A small display stand for a thumb piano needs its front cross plate. It ties two legs together and shows a bat's silhouette, in dark wood tones.

Heights are from the table, widths from the centreline. The legs are 6 mm thick and lean inward by 12°; their mid-planes stand 46 mm out at 0.6 mm height. Each leg has a slot 6.2 mm wide, open at the top, whose floor is 14 mm up along the leg. The plate slides into the first leg's slot along that leg's slant; the second leg is then pushed up into the plate along its own, as the plate can't drop straight onto two leaning legs. The instrument's lower front edge sits 25.5 mm high, 14 mm behind the plate's front face, and the plate should stand before it as a lip.

Buyers assemble the stand by hand, with no tools or glue, and may pick it up by this plate. It ships flat, at most 135 mm long. Only the legs should touch the table. 20,000 a year.

A flat silhouette with slots suits laser-cut sheet: any outline costs the same, and no tool is needed. I use 6 mm walnut-faced MDF, which fits the legs' 6.2 mm slots, and leave the cut edges dark.

Two slots open downward and slant at 12° to match the legs. They end 14 mm up along the leg, so both slot ends meet as the plate seats. They are 6.2 wide, but two pairs of R1.5 nubs close each to 5.9 and pinch the leg; a plain slot with play would let it drop out. The slots must be cut to suit each batch's measured thickness.

The plate is about 108 wide and starts 4 mm above the table, so the legs alone bear. The bat's wings rise to about 40 mm, some 15 above the instrument's lower edge, which makes the lip. Ears and wing tips are blunted to R0.4.

CAD program (FreeCAD, mm):

```python
"""Stand front."""

from math import radians, sin, sqrt

import FreeCAD as App
import Part
from FreeCAD import Vector

SHEET, SLOT = 6, 6.2  # walnut-faced MDF; the cut is set to the measured thickness of each batch
NUB_R, NUB_AT, NUB_PITCH, SQUEEZE = 1.5, 9, 5, 0.1  # two pairs of round nubs in each slot of a cross plate pinch the leg
SPLAY, LEG_X = 12, 46
PLATE_LOW, PLATE_END, PLATE_R = 4, 54.5, 1.5
SHOULDER, WING, WING_TIP = Vector(51.5, 22, 0), Vector(42, 34.5, 0), Vector(26.5, 40.5, 0)  # the bat's outline, from the outside in
HOLLOW, HOLLOW_END = Vector(29, 35.5, 0), Vector(26.5, 29, 0)
NECK, EAR, BROW, EAR_R = Vector(6.5, 23, 0), Vector(4.5, 35, 0), Vector(2, 29, 0), 12
POINT_R = 0.4  # blunts ears and wing tips
LAP = 14  # height on the leg at which the slots' ends meet


def leg_slot(side):
    """One slanted slot of a cross plate."""
    nub_x = (SHEET - SQUEEZE) / 2 + NUB_R
    nubs = [
        Part.makeCylinder(NUB_R, SHEET, Vector(x, NUB_AT + y, 0))
        for x in (-nub_x, nub_x)
        for y in (-NUB_PITCH / 2, NUB_PITCH / 2)
    ]
    slot = Part.makeBox(SLOT, LAP, SHEET, Vector(-SLOT / 2, 0, 0)).cut(nubs)
    slot = slot.rotated(Vector(0, 0, 0), Vector(0, 0, 1), side * SPLAY)
    return slot.translated(Vector(side * LEG_X, SHEET / 2 * sin(radians(SPLAY)), 0))


def upright_edges(shape):
    """The edges that run through the thickness of the sheet."""
    return [e for e in shape.Edges if e.BoundBox.ZLength > SHEET / 2]


base = Part.makePolygon([
    BROW,
    Vector(0, BROW.y, 0),
    Vector(0, PLATE_LOW, 0),
    Vector(PLATE_END, PLATE_LOW, 0),
    SHOULDER,
])
wing = Part.Arc(SHOULDER, WING, WING_TIP).toShape()
hollow = Part.Arc(WING_TIP, HOLLOW, HOLLOW_END).toShape()

# the neck leaves the hollow tangentially
tangent = hollow.tangentAt(hollow.LastParameter)
chord = NECK - HOLLOW_END
along = chord / chord.Length
neck_mid = HOLLOW_END + (tangent + along) * (chord.Length / (2 * (1 + tangent.dot(along))))
neck = Part.Arc(HOLLOW_END, neck_mid, NECK).toShape()

# the inner side of the ear bulges outwards
chord = BROW - EAR
sagitta = EAR_R - sqrt(EAR_R**2 - (chord.Length / 2) ** 2)
ear_mid = (EAR + BROW) / 2 + Vector(chord.y, -chord.x, 0) * (sagitta / chord.Length)
ear = Part.Arc(EAR, ear_mid, BROW).toShape()

outline = Part.Wire([base, wing, hollow, neck, Part.makeLine(NECK, EAR), ear])
front = Part.Face(outline).extrude(Vector(0, 0, SHEET))

corner = max(upright_edges(front), key=lambda e: e.CenterOfMass.x)
front = front.makeFillet(PLATE_R, [corner])
points = [
    e
    for e in upright_edges(front)
    if e.CenterOfMass.y > WING.y and e.CenterOfMass.x < WING_TIP.x + POINT_R
]
front = front.makeFillet(POINT_R, points)

front = front.fuse(front.mirror(Vector(0, 0, 0), Vector(1, 0, 0))).removeSplitter()
for side in (-1, 1):
    front = front.cut(leg_slot(side))

result = front
Part.show(result)
```
